- In a robot's wrist, this shaft brings the drive from a bevel wheel inside an oil room out to a belt pulley in a dry one.
- Datum: the inner face of the first bearing; outward is positive.
- Bearings 25 × 52 × 15, at 0 to 15 and 51 to 66 mm. A Ø25 shaft seal runs between them.
- Bevel wheel: bore 20 mm with a 6 mm key, from −25 to −1 mm, with a 1 mm shim behind it. Its thrust points outward.
- Pulley: from 71 to 99 mm, on a taper bush with a 20 mm bore and 6 mm key, which fills the outer 25.4 mm.
- Torque 45 Nm in starts, 70 Nm when a brake stops the axis; about 1330 rpm.
- Yearly need: 400.

The largest bore is in the middle, so the shaft steps down toward both ends and each part slides on from its own side.

- The middle is Ø25 for the bearings and the seal. The wheel's thrust goes through the shim into the first bearing, and a circlip groove at 66 mm holds the second.
- Both ends are Ø20. The outer step, at 73.6 mm, is a stop for the taper bush. A second groove at 99 mm keeps the pulley on if the bush loosens.
- A sharp Ø25 edge at the outer step would cut the seal's lip as the shaft goes through it. So a lead-in narrows the shaft from Ø25 to Ø22.5 over 3 mm, from 70.1 to 73.1 mm, and the edges of the groove at 66 mm are smoothly deburred. The bush still has a stop 1.25 mm wide.
- Each end has a closed keyseat 16 mm long. At 70 Nm the key presses on the shaft with 7 kN over 35 mm², or 200 MPa. That calls for 42CrMo4 rather than mild steel.
- Torsion in the Ø20 ends is only 45 MPa.

The shaft is turned from bar, and the bearing seats are then ground, 0.01 mm over size for a light press fit. Between them, the seal's track is induction-hardened to at least 45 HRC and ground without feed, because the fine spiral that turning leaves can pump oil past the lip.

CAD program (CadQuery, mm):

```python
"""Short cross shaft. It lies along z, with outward as +z; the inner face of the first bearing, the brief's datum, is at z = 52."""

import cadquery as cq

BEARING_PRESS = 0.01

# A parallel key's shaft, its width, and the depth of its seat in the shaft: DIN 6885-1
KEY_SHAFT, KEY_WIDTH, KEY_DEPTH = 20, 6, 3.5
KEY_FLOOR = KEY_SHAFT / 2 - KEY_DEPTH
CIRCLIP = {20: (19, 1.2), 25: (23.9, 1.2)}  # DIN 471 groove and thickness


def seat_for(d):
    """The k5 seat of an inner ring, or a k6 shaft end for an H7 hub."""
    return d + BEARING_PRESS


SHORT_KEY = 16
PULLEY_WIDTH = 28
TAPER_BUSH = (57, 25.4)
BELT_X = 123  # the pulley's inner face
BUSH_X = BELT_X + PULLEY_WIDTH - TAPER_BUSH[1]
SLEEVE_END = 118
SLEEVE_START = 52


def stepped(steps, grooves=(), lead=0.5):
    """The profile of a shaft from steps (diameter, from, to), with chamfered ends and circlip grooves (shaft, from)."""
    outside = []
    for d, low, high in steps:
        outside.append((d / 2, low))
        for shaft, z in grooves:
            if low <= z < high:
                root, width = CIRCLIP[shaft][0] / 2, CIRCLIP[shaft][1] + 0.1
                outside += [(d / 2, z), (root, z), (root, z + width), (d / 2, z + width)]
        outside.append((d / 2, high))
    (r0, z0), (r1, z1) = outside[0], outside[-1]
    return [(0, z0), (r0 - lead, z0), (r0, z0 + lead), *outside[1:-1], (r1, z1 - lead), (r1 - lead, z1), (0, z1)]


SHAFT_TAIL = 3.5  # beyond a pulley, for its circlip
BUSH_STOP = (22.5, BUSH_X - 0.5, BUSH_X)  # the step that stops the taper bush
SEAL_LEAD = 3  # length of the cone from the bearings' seat down to that step, which spares the seal's lip
profile = stepped(
    [
        (seat_for(20), 25, SLEEVE_START),
        (seat_for(25), SLEEVE_START, BUSH_STOP[1] - SEAL_LEAD),
        BUSH_STOP,
        (seat_for(20), BUSH_X, BELT_X + PULLEY_WIDTH + SHAFT_TAIL),
    ],
    grooves=[(25, SLEEVE_END), (20, BELT_X + PULLEY_WIDTH)],
)
seats = [(0, SLEEVE_START - 12), (0, BUSH_X + 13)]  # the keyseats' middles in (y, z)

piece = cq.Workplane("XZ").polyline(profile).close().revolve(360, (0, 0, 0), (0, 1, 0))
keyseats = (
    cq.Workplane("YZ")
    .workplane(offset=KEY_FLOOR)
    .pushPoints(seats)
    .slot2D(SHORT_KEY, KEY_WIDTH, 90)
    .extrude(KEY_DEPTH + 1)
)

result = piece.cut(keyseats)
```
